We need the outer ring of a split stator: it closes the magnetic path behind twelve teeth and holds the stator in its frame. The stack is 190 mm long, of 0.5 mm sheets; that makes 1,140,000 a year.

From the axis, each tooth is 14 mm wide out to 71.3, then narrows at 45° to 11 mm at 72.83. Coils fill the spaces between teeth out to 71.2. The motor has eight poles, so neighbouring teeth are 120° apart electrically.

The frame is aluminium, bored to 164 mm, with a wall of about 4 mm under its cooling grooves. Frame and stack both reach 110 °C. The joint must then still hold 135 N m, with nothing else to stop the stator turning. A fixture has to find the stack's angle when it is lowered into the frame.

Aluminium outgrows steel by about 0.17 mm over this diameter at 110 °C. I therefore make the ring 164.25 mm outside: 0.25 mm tight when cold and 0.08 mm when hot. The frame is heated to take it.

Between teeth whose fluxes are 120° apart, the yoke carries 0.58 of one tooth's flux. That asks for 0.58 × 14 = 8.1 mm of iron; the thinnest place between teeth has 8.3 mm. Pockets 1.5 mm deep take the bevelled tooth ends, which are 0.03 mm tight.

The fixture finds a half-round notch of 1.5 mm radius in the rim. It lies behind a tooth's middle, where the yoke carries least flux.

The sheets are stamped from M400-50A in a progressive die. Six 2 mm half-shear pegs at radius 77.5, behind alternate teeth, hold the stack together.

The part in CadQuery (millimetres):

```python
"""Yoke lamination."""

import math
import cadquery as cq

STATOR_D = 164
STATOR_SHRINK = 0.25  # with frame and stack at 110 C, 0.08 are left: they hold 3000 N m, or 35 kN along the frame
SHEET_T = 0.5
PEG_D, PEG_H, PEG_FIT = 2, 0.25, 0.02  # half-shear pegs, which the die presses into the next sheet of each stack
TEETH = 12
TOOTH_W = 14
TOOTH_TO = 71.3
TOOTH_SEAT = 1.5
SLOT_R = 0.6
YOKE_PEG_PCD, YOKE_NOTCH_D = 155, 3  # the notch clocks the stator on the fixture that lowers it into the frame


def slope(length, degrees):
    return length * math.tan(math.radians(degrees))


def polar(radius, degrees):
    return radius * math.cos(math.radians(degrees)), radius * math.sin(math.radians(degrees))


def turned(point, degrees):
    x, y = point
    c, s = polar(1, degrees)
    return x * c - y * s, x * s + y * c


YOKE_PEGS = [polar(YOKE_PEG_PCD / 2, 360 * k / TEETH) for k in range(1, TEETH, 2)]


def lamination(sheet, pegs):
    """A sheet with a pit under each peg. The die pierces the first sheet of a stack instead, to part it from the last"""
    bosses = cq.Workplane("XY", origin=(0, 0, SHEET_T)).pushPoints(pegs).circle(PEG_D / 2).extrude(PEG_H)
    pits = cq.Workplane("XY").pushPoints(pegs).circle((PEG_D - PEG_FIT) / 2).extrude(PEG_H)
    return sheet.union(bosses).cut(pits)


SLOT_FLOOR = (TOOTH_TO, slope(TOOTH_TO, 180 / TEETH))


def tooth_ends():
    """The line on which the star is parted from the yoke, with the floor of the slot after each tooth."""
    side = [(TOOTH_TO, -TOOTH_W / 2), (TOOTH_TO + TOOTH_SEAT, TOOTH_SEAT - TOOTH_W / 2)]
    end = [*side, *[(x, -y) for x, y in reversed(side)], SLOT_FLOOR]
    return [turned(corner, 360 * k / TEETH) for k in range(TEETH) for corner in end]


def on_slot_floor(edge):
    center = edge.Center()
    return abs(math.hypot(center.x, center.y) - math.hypot(*SLOT_FLOOR)) < 0.01


yoke = (
    cq.Workplane("XY")
    .circle((STATOR_D + STATOR_SHRINK) / 2)
    .extrude(SHEET_T)
    .cut(cq.Workplane("XY").polyline(tooth_ends()).close().extrude(SHEET_T))
    .edges("|Z")
    .filter(on_slot_floor)
    .fillet(SLOT_R)
    .cut(cq.Workplane("XY").center(STATOR_D / 2, 0).circle(YOKE_NOTCH_D / 2).extrude(SHEET_T))
)

result = lamination(yoke, YOKE_PEGS)
```
